The front idler of a robot's rubber track turns on this fixed axle, which is clamped between two fork arms 94 mm apart by an M8 screw through each arm. The wheel is 66 mm wide, with its middle 55 mm from the inboard arm, and has a 6202 bearing (15 x 35 x 11 mm) flush in each face; wheel and bearings must stay in place along the axle. In reverse the belt loads the wheel with up to 2.1 kN, in mud and water, and the robot's maker needs 100 of these a year.

The bearings set the diameter: 15 mm seats, ground to 15.01 mm so that the inner rings are a press fit. Between them a 19 mm collar, 44 mm long, keeps the rings at the right distance. A circlip groove outside each bearing closes the stack.

The wheel sits off centre between the arms, so the inboard arm takes 0.87 kN of the 2.1 kN. At the inboard bearing's middle that gives 24 Nm, or 72 MPa in a 15 mm section, which is low for C45.

It is turned from bar, 94 mm long, with a blind M8 thread 17 mm deep in each end, so the screws pull the arms tight against its faces. Outside the grooves the diameter drops to 14.8 mm, and a bearing slides freely until it reaches its seat. The ends are zinc plated and the seats are masked.

The model, in CadQuery:

```python
"""Idler axle."""

import math
import cadquery as cq

PITCHES = {3: 0.5, 4: 0.7, 5: 0.8, 6: 1, 8: 1.25, 10: 1.5, 12: 1.75}  # ISO 261, coarse
LEAD_IN = 0.5
TRACK_X = 128
INNER_X = 68
OUTER_X = 172
IDLER_W = 66
WHEEL_BEARING = (15, 35, 11)
AXLE_COLLAR, AXLE_LEAD, SEAT_OVER, END_THREAD = 19, 14.8, 0.01, 17
CLIP_GROOVE = (14.3, 1.1)
FORK_T = 4
FORK_GAP = 1
FORK_X = (INNER_X + FORK_GAP, OUTER_X - FORK_GAP)


def profile(*points):
    """Half a section through the z axis, as (radius, z)."""
    return cq.Workplane("XZ").polyline(points).close()


def end_threads(shaft, length, m=8):
    """The shaft with a blind tapped hole in each end."""
    core, drilled = (m - PITCHES[m]) / 2, END_THREAD + 3 * PITCHES[m]
    for end, way in ((0, 1), (length, -1)):
        steps = [(0, 0), (m / 2, 0), (m / 2, END_THREAD), (core, END_THREAD), (core, drilled), (0, drilled + core * math.tan(math.radians(20)))]
        hole = profile(*[(r, end + way * z) for r, z in steps]).revolve(360, (0, 0, 0), (0, 1, 0))
        shaft = shaft.cut(hole)
    return shaft


start = FORK_X[0] + FORK_T
end = FORK_X[1] - FORK_T
width = IDLER_W

length, middle, c = end - start, TRACK_X - start, LEAD_IN
lead, seat, collar, w = AXLE_LEAD / 2, (WHEEL_BEARING[0] + SEAT_OVER) / 2, AXLE_COLLAR / 2, width / 2
groove, edge = CLIP_GROOVE[0] / 2, w + CLIP_GROOVE[1]
half = [(collar, w - WHEEL_BEARING[2]), (seat, w - WHEEL_BEARING[2]), (seat, w), (groove, w), (groove, edge), (seat, edge), (seat, edge + 1.5), (lead, edge + 2)]
axle = profile(
    (0, 0), (lead - c, 0), (lead, c),
    *[(r, middle - z) for r, z in half[::-1]],
    *[(r, middle + z) for r, z in half],
    (lead, length - c), (lead - c, length), (0, length),
).revolve(360, (0, 0, 0), (0, 1, 0))

result = end_threads(axle, length)
```
